The receiver's T-shaped antenna should lie across the tail of the drone, away from the frame. This piece holds it there.

Datum: the guard's top face on the axis of its rear screw, x aft. The guard has a 6.6 mm boss there and a web whose rear face is at x 1.6 in the middle, curving to 2.2 at 7 mm either side. Above, a 5.8 mm aluminium post ends 1.2 mm over the guard, and the M3 screw pulls the two together with about 200 N.

The antenna's centre is at (24.5, 0, -4). It is 60 mm long and 3.4 mm thick between 10 and 19 mm from the middle on each side; its stem runs forward and up. It weighs 1.4 g and should come out by hand.

We need 1,500 a year, in rigid filament if printed.

The 1.2 mm gap under the post is the place to hold on, so the piece has a collar with a 1.2 mm floor that the screw clamps. The clamp puts about 12 MPa on the plastic, which may creep, so the screw wants thread-locking. The collar rises 4 mm, with 0.4 mm of play round the post.

One screw would let it swing. A bar 14 mm long drops 2.5 mm behind the guard's web, and its ends meet the curve after about 0.1 mm.

Two arms spread to clips centred 15 mm either side, on the thick part of the antenna. Each has a 3.3 mm bore, so it grips, and a 2.9 mm mouth facing down. The outer jaw is only 1.3 mm thick, so that rigid PETG can spring open.

It is printed clips down, with supports. The forked shape and small clips need no tool that way.

The model, in build123d:

```python
"""Dipole holder."""

import math
from functools import cache
from build123d import *

FOAM_T = 5
BOTTOM_T = 2
BAY_H = 23
BAY_Z = FOAM_T + BOTTOM_T
PLATE_Z = BAY_Z + BAY_H
STANDOFF_L = 14
GUARD_Z = PLATE_Z - STANDOFF_L
TAIL_X = 83
BOSS_D, BOSS_HOLE = 6.6, 3.3
STANDOFF_D = 5.8
DIPOLE_X = 107.5
DIPOLE_Z = 12
CLIP_Y = 15
CLIP_D = 7.4
CLIP_W = 5
CLIP_BORE, CLIP_MOUTH, CLIP_JAW = 3.3, 2.9, 1.3  # the outer jaw is a spring
COLLAR_H, COLLAR_PLAY = 4, 0.4
KEY_X, KEY_T, KEY_L, KEY_DROP = 2.3, 2, 14, 2.5  # a bar behind the guard's rear web keeps the holder from turning
COLLAR_FLOOR = 1.2  # a rigid collar can't stretch onto its standoff, so a shorter one clamps its floor to the guard
UP = (Align.CENTER, Align.CENTER, Align.MIN)
DOWN = (Align.CENTER, Align.CENTER, Align.MAX)


def rounded(corners):
    """A face from corners (x, y, radius)."""
    path = []
    for k, (x, y, r) in enumerate(corners):
        here = Vector(x, y)
        if not r:
            path.append([here])
            continue
        back, on = ((Vector(*corners[i % len(corners)][:2]) - here).normalized() for i in (k - 1, k + 1))
        half = math.radians(back.get_angle(on)) / 2
        path.append([here + back * (r / math.tan(half)), here + (back + on).normalized() * (r / math.sin(half) - r), here + on * (r / math.tan(half))])
    edges = []
    for this, following in zip(path, path[1:] + path[:1]):
        edges += [Edge.make_three_point_arc(*this)] if len(this) == 3 else []
        edges.append(Edge.make_line(this[-1], following[0]))
    face = Face(Wire(edges))
    return face if face.normal_at().Z > 0 else -face


def other_side(corners):
    return [(x, -y, r) for x, y, r in reversed(corners)]


def both_sides(corners):
    return corners + other_side([c for c in corners if c[1]])


@cache
def make_dipole_holder():
    """Origin on the guard, at the rear standoff."""
    reach, drop = DIPOLE_X - TAIL_X, DIPOLE_Z - GUARD_Z
    with BuildPart() as holder:
        with BuildSketch(Plane.XZ):
            Polygon((0, 0), (8, 0), (reach, drop - 2), (reach, drop + 2), (8, COLLAR_H), (0, COLLAR_H), align=None)
        extrude(amount=CLIP_Y + CLIP_W, both=True)
        with BuildSketch():
            add(rounded(both_sides([(0, 3.6, 0), (reach - 2, CLIP_Y + 2, 0), (reach, CLIP_Y + 2, 0), (reach, CLIP_Y - 2, 0), (reach - 3, CLIP_Y - 2, 0), (12, 6.3, 2.5), (12, 0, 0)])))
            add(rounded([(5.2, -1.9, 1), (9.5, -4.6, 1), (9.5, 4.6, 1), (5.2, 1.9, 1)]), mode=Mode.SUBTRACT)
        extrude(amount=10, both=True, mode=Mode.INTERSECT)
        Cylinder(4.3, COLLAR_H, align=UP)
        with Locations((KEY_X + KEY_T / 2, 0, -KEY_DROP)):
            Box(KEY_T, KEY_L, 2 * KEY_DROP, align=UP)
        Cylinder(BOSS_D / 2 + 0.2, KEY_DROP, align=DOWN, mode=Mode.SUBTRACT)
        with Locations((0, 0, COLLAR_H)):
            CounterBoreHole(BOSS_HOLE / 2, (STANDOFF_D + COLLAR_PLAY) / 2, COLLAR_H - COLLAR_FLOOR)
        with Locations(*[Location((reach, s * CLIP_Y, drop), (90, 0, 0)) for s in (-1, 1)]):
            Cylinder(CLIP_D / 2, CLIP_W)
        with BuildSketch(Plane.XZ):  # the clips open downward, with a lead-in
            lip, hollow = CLIP_MOUTH / 2, CLIP_D / 2 - CLIP_JAW
            with Locations((reach, drop)):
                Circle(hollow)
                Polygon((0, 0), (CLIP_D, 0), (CLIP_D, CLIP_D), (-0.6 * CLIP_D, CLIP_D), align=None, mode=Mode.INTERSECT)
                Circle(CLIP_BORE / 2)
                add(rounded(both_sides([(0, lip, 0), (1.2, lip, 0), (3, 2, 0), (3, CLIP_D, 0), (CLIP_D, CLIP_D, 0)])), rotation=-90)
        extrude(amount=CLIP_Y + CLIP_W, both=True, mode=Mode.SUBTRACT)
    return holder.part


result = make_dipole_holder()
```
